This block joins a robot thumb to the shaft that swings it. Sizes in mm; x along the shaft, z outward from it, y across.

- Shaft: 6.48, fixed by a 2 mm cross pin along y at x 0. Room along it: x -9.5 to 7.3.
- Thumb hinge: along y at (0, 7), bending from 12 to 52°. The thumb's cheeks stand 19 apart and hold a 3 mm pin; its bush is 4.5 outside.
- Two push bars, inner faces at y ±7.2, end on a 2 mm pin at (0.5, 19.5). That pin is slipped in by hand during final assembly, through a 2.8 mm hole in a cheek.

The bars push with 290 N together when the thumb's tip presses with 12 N, and 410 N at the motor's limit. A load near the thumb's next joint instead leaves them the motor's whole force, 670 N at its limit. The shaft passes up to 1.9 N m, 2.6 at peak. Indoors; 200 a year.

Three parallel cross holes and one bore at right angles make this a milling job from solid. I choose 7075-T6, because little metal is left between the holes: 1.5 mm between shaft and hinge bush.

The hub is 9 mm square and 15.8 mm long, which leaves 0.5 mm at each end. Its walls beside the 6.5 mm bore are only 1.25 mm, so the cross pin sits in the middle, where the horn's root widens the block to 14.2 mm.

The hinge boss is 18.8 mm wide and fits between the cheeks with 0.1 mm a side. From it the horn rises to the bars' pin, again 14.2 mm wide, so that the bars run close against its flanks. Just above the boss it is about 7.0 mm thick: 670 x 8.7/117 = 50 MPa.

The horn's hole is 2.05 mm, a slip fit for the hand-fitted pin. The pin must be set in it with retaining compound, kept out of the bars' eyes; loose, it could slide out again through the hole in the cheek.

CAD program (build123d, mm):

```python
"""Thumb carrier."""

import cmath
import math
from build123d import *

PIN_D = 2
RUNNING_D = 2.05
THUMB_X, BASE_HINGE = 52, (0, 7)  # the base hinge along the hand, and out from the swing axis
BASE_BUSH_D = 4.5
CARRIER_WIDTH = 18.8
HORN_WIDTH = 14.2
HUB = 9
HORN_PIN = (0.5, 12.5)
GEAR_WIDTH = 7
SECTOR_BOSS = (10.5, 7.5)
WORM_X = 31.5
SHAFT_D = 6.5
POST_X = (59.3, 64.3)
GEAR_X = WORM_X - GEAR_WIDTH / 2


def plus(a, b):
    return (a[0] + b[0], a[1] + b[1])


def belt(*discs):
    """The face inside a belt round discs (x, y, r), taken anticlockwise. r < 0 is an inside corner, no r a sharp one."""
    discs = [(complex(d[0], d[1]), d[2] if len(d) > 2 else 0) for d in discs]
    normals = [(b - a) / abs(b - a) * cmath.rect(1, -math.acos((ra - rb) / abs(b - a))) for (a, ra), (b, rb) in zip(discs, discs[1:] + discs[:1])]
    xy, edges = lambda p: (p.real, p.imag), []
    for k, (centre, r) in enumerate(discs):
        before, after, (ahead, r_ahead) = normals[k - 1], normals[k], discs[(k + 1) % len(discs)]
        if r:
            sweep = math.copysign(math.copysign(1, r) * cmath.phase(after / before) % math.tau, r)
            edges.append(Edge.make_three_point_arc(*(xy(centre + r * before * cmath.rect(1, sweep * t)) for t in (0, 0.5, 1))))
        edges.append(Edge.make_line(xy(centre + r * after), xy(ahead + r_ahead * after)))
    return Face(Wire(edges))


def strip(x0, x1, width, r=0.0, y=0.0):
    return belt((x0 + r, y - width / 2 + r, r), (x1 - r, y - width / 2 + r, r), (x1 - r, y + width / 2 - r, r), (x0 + r, y + width / 2 - r, r))


def prism(face, plane, start, end, mode=Mode.ADD):
    """Extrudes a sketch that lies on plane from start to end along the plane's normal."""
    return extrude(plane.offset(start) * face, end - start, dir=plane.z_dir, mode=mode)


def across(face, width, mode=Mode.ADD, y=0.0):
    """Extrudes a side view (x, z) to a width, about y."""
    return prism(face, Plane.XZ, -y - width / 2, -y + width / 2, mode)


def drill(at, way, d, depth, point=0):
    """A hole whose full diameter is depth deep; point is the angle of the drill's tip in a blind one."""
    with Locations(Plane(origin=at, z_dir=way)):
        Cylinder(d / 2, depth, align=(Align.CENTER, Align.CENTER, Align.MIN), mode=Mode.SUBTRACT)
        if point:
            with Locations((0, 0, depth)):
                Cone(d / 2, 0, d / 2 / math.tan(math.radians(point / 2)), align=(Align.CENTER, Align.CENTER, Align.MIN), mode=Mode.SUBTRACT)


def lead_in(at, way, d, size=0.3):
    with Locations(Plane(origin=at, z_dir=way)):
        Cone(d / 2 + size, d / 2 - 0.1, size + 0.1, align=(Align.CENTER, Align.CENTER, Align.MIN), mode=Mode.SUBTRACT)


def cross_hole(point, d, width):
    """A reamed hole along y, with a lead-in at the +y face, from which its pin or bush goes in."""
    drill((point[0], 15, point[1]), (0, -1, 0), d, 30)
    lead_in((point[0], width / 2, point[1]), (0, -1, 0), d, 0.2)


CARRIER_X = (GEAR_X + GEAR_WIDTH + SECTOR_BOSS[1] + 0.5 - THUMB_X, POST_X[0] - 0.5 - THUMB_X)
CARRIER_CROSS_PIN = 0  # amid the hub, which there takes most of the bending off the shaft


def carrier_side(kind):
    """The hub along the swing axis, the boss of the base hinge, or the horn for the base bars."""
    if kind == "hub":
        return strip(*CARRIER_X, HUB)
    if kind == "boss":
        return Face(Wire.make_circle(3.8)).moved(Location(BASE_HINGE))
    return belt((0, 0.4, 4.9), (*plus(BASE_HINGE, HORN_PIN), 2.3))


with BuildPart() as p:
    across(carrier_side("hub"), HUB)
    across(carrier_side("horn"), HORN_WIDTH)
    across(carrier_side("boss"), CARRIER_WIDTH)
    drill((CARRIER_X[0], 0, 0), (1, 0, 0), SHAFT_D, 40)
    lead_in((CARRIER_X[0], 0, 0), (1, 0, 0), SHAFT_D, 0.2)
    cross_hole(BASE_HINGE, BASE_BUSH_D, CARRIER_WIDTH)
    cross_hole(plus(BASE_HINGE, HORN_PIN), RUNNING_D, HORN_WIDTH)
    cross_hole((CARRIER_CROSS_PIN, 0), PIN_D, HORN_WIDTH)

result = p.part
```
